Where three 0.4 kV busbars pass from one switchboard panel to the next, something must hold them in the steel wall.
- Datum: the middle of the wall's window, which is 70 wide and 520 high, in 2 mm sheet. The wall can be drilled.
- Bars: copper, 100 high and 16 thick, upright, one above the other at -185, 0 and +185. They are slid in endwise.
- Walls stand 800 apart.
- Fault: 84 kA peak. Normal current 2309 A, so the bars run warm.
- From bar to steel at least 20 mm, in air and along surfaces.
- No loose nuts above live bars.
- 200 a year.

At 84 kA, neighbouring bars repel with 2e-7 x 84,000² / 0.185 = 7.6 kN a metre, so 6.1 kN at each wall. One plate round all three bars takes the outward pulls within itself and loads its screws little.

I choose GPO-3 glass polyester, 15 mm thick: it insulates, stays stiff when warm and resists tracking. A bar's edge presses on it with 6100 / (16 x 15) = 25 MPa. The plate is routed from sheet, 150 x 550 mm, and overlaps the window on all sides.

Each slot is 18 x 102 mm, 2 mm more than the bar both ways, so that long bars slide through. The outer slots end 24 mm from the window's edge, and their sides are 26 mm from it.

Plain corners would spoil this: the 3 mm radius of a 6 mm cutter leaves a square-edged bar only 0.17 mm there, so it can jam on its way in, and it bears on its corners, not on its whole edge. So both ends of each slot are routed 3 mm further to either side, which makes them flat over 18 mm. The 25 MPa then holds, and these cuts stay 23 mm from the window's edge.

Two M6 threads, 55 mm either side of the middle, are cut in the plate itself. Screws enter from the wall's far side, so there are no nuts to drop.

The model, in CadQuery:

```python
"""Busbar support."""

import cadquery as cq


def about(size, middle=0):
    """The two ends of a size that is centred on middle."""
    return middle - size / 2, middle + size / 2


def row(count, pitch, middle=0):
    """Evenly spaced places, centred on middle."""
    return [middle + (k - (count - 1) / 2) * pitch for k in range(count)]


BAR_W = 100
MAIN_T = 16  # all bars in air are 100 x 16, and carry 1.44 A/mm2; the long ones are tapped M16
BUS_Z = row(3, 185, 1235)
LINK_WINDOW = 520
SUPPORT_T = 15
SUPPORT_THREAD = 6
SUPPORT_BOLTS = about(110)
CUTTER_D = 6

count = len(BUS_Z)
pitch = BUS_Z[1] - BUS_Z[0]
hole = SUPPORT_THREAD
thickness = SUPPORT_T

slots = (
    cq.Workplane("YZ")
    .pushPoints([(0, z) for z in row(count, pitch)])
    .rect(MAIN_T + 2, BAR_W + 2)
    .extrude(thickness)
)

# The cutter runs on to either side at both ends of a slot, so that a bar's whole edge bears on a flat
reliefs = (
    cq.Workplane("YZ")
    .pushPoints([(0, z) for middle in row(count, pitch) for z in about(BAR_W + 2 - CUTTER_D, middle)])
    .slot2D(MAIN_T + 2 + CUTTER_D, CUTTER_D)
    .extrude(thickness)
)

support = (
    cq.Workplane("YZ")
    .rect(150, LINK_WINDOW + 30)
    .extrude(thickness)
    .edges("|X")
    .fillet(8)
    .cut(slots)
    .cut(reliefs)
    .faces(">X")
    .workplane(origin=(0, 0, 0))
    .pushPoints([(y, 0) for y in SUPPORT_BOLTS])
    .hole(hole)
)

result = support
```
